Fruit in a round cup of 96 mm bore is squeezed by this plate with 573 N. Under the fruit lies a filter. Measured from the flat upper face of its brim, its dome is 74 mm across and 6 mm high. Outside 43.6 mm radius its lip rises at 45° to 2.7 mm. The cup supports the filter only outside 38 mm radius, so when the cup is empty the plate must land there and not on the dome.

A steel stem with a foot 32 mm long and 20.6 mm wide is fixed on top, in the middle. The plate enters the cup tilted. Little pulp should escape upward, and juice that does get past must run back. It is rinsed under the tap. We need 30,000 a year.

Landing outside the dome sets the shape. The underside is a shallow cone that rises 7 mm to a flat middle and so clears the dome's top by 1 mm. Round the cone runs a flat ring at about 39.5 mm radius, just under 2 mm wide, which meets the filter's brim over the cup's ledge.

The diameter is 94 mm, a gap of 1 mm all round. The edge turns up to 8 mm with a 6.5 mm radius. That leads a tilted plate into the cup, and clears the filter's lip when both are centred. Four 2 mm holes in the ring drain the top.

The flat middle gives the welding electrodes a level seat for the stem. I use 1.2 mm 304: blanked, drawn and coned in one stroke, pierced, trimmed and tumbled, then passivated with the stem.

The model, in CadQuery:

```python
"""Press plate. Its flat ring lands on the filter's rim, over the cup's ledge."""

from math import atan2, tan
import cadquery as cq

CUP_OPENING = 76
PLATE_D, PLATE_H, PLATE_T, PLATE_R, PLATE_EDGE_R = 94, 8, 1.2, 2.5, 6.5  # the round edge leads it into the cup and clears the filter's lip
DRAIN_D, DRAIN_R, DRAIN_COUNT = 2, 39.5, 4  # juice that passes the plate runs back
PLATE_FLAT, PLATE_RISE = 36, 7  # a cone clears the dome, and its flat top carries the stem


def outline(corners):
    """A face from corners (x, y) or (x, y, radius)."""
    points = [corner[:2] for corner in corners]
    face = cq.Sketch().polygon(points + points[:1])
    for x, y, *radius in corners:
        if radius:
            face = face.reset().vertices(cq.selectors.NearestToPointSelector((x, y, 0))).fillet(radius[0])
    return face.reset()


def plate_face(inset, top):
    """The plate's underside (inset = 0) or its upper face (inset = PLATE_T), from the axis out and up to top."""
    r, run = PLATE_D / 2 - inset, inset * tan(atan2(PLATE_RISE, (CUP_OPENING - PLATE_FLAT) / 2) / 2)
    return [(0, PLATE_RISE + inset), (PLATE_FLAT / 2 + run, PLATE_RISE + inset, PLATE_R + inset), (CUP_OPENING / 2 + run, inset, PLATE_R + PLATE_T - inset),
            (r, inset, PLATE_EDGE_R - inset), (r, top)]


plate = (
    cq.Workplane("XZ")
    .placeSketch(outline(plate_face(0, PLATE_H) + plate_face(PLATE_T, PLATE_H)[::-1]))
    .revolve(360, (0, 0, 0), (0, 1, 0))
)
drains = cq.Workplane("XY").polarArray(DRAIN_R, 0, 360, DRAIN_COUNT).circle(DRAIN_D / 2).extrude(PLATE_H)

result = plate.cut(drains)
```
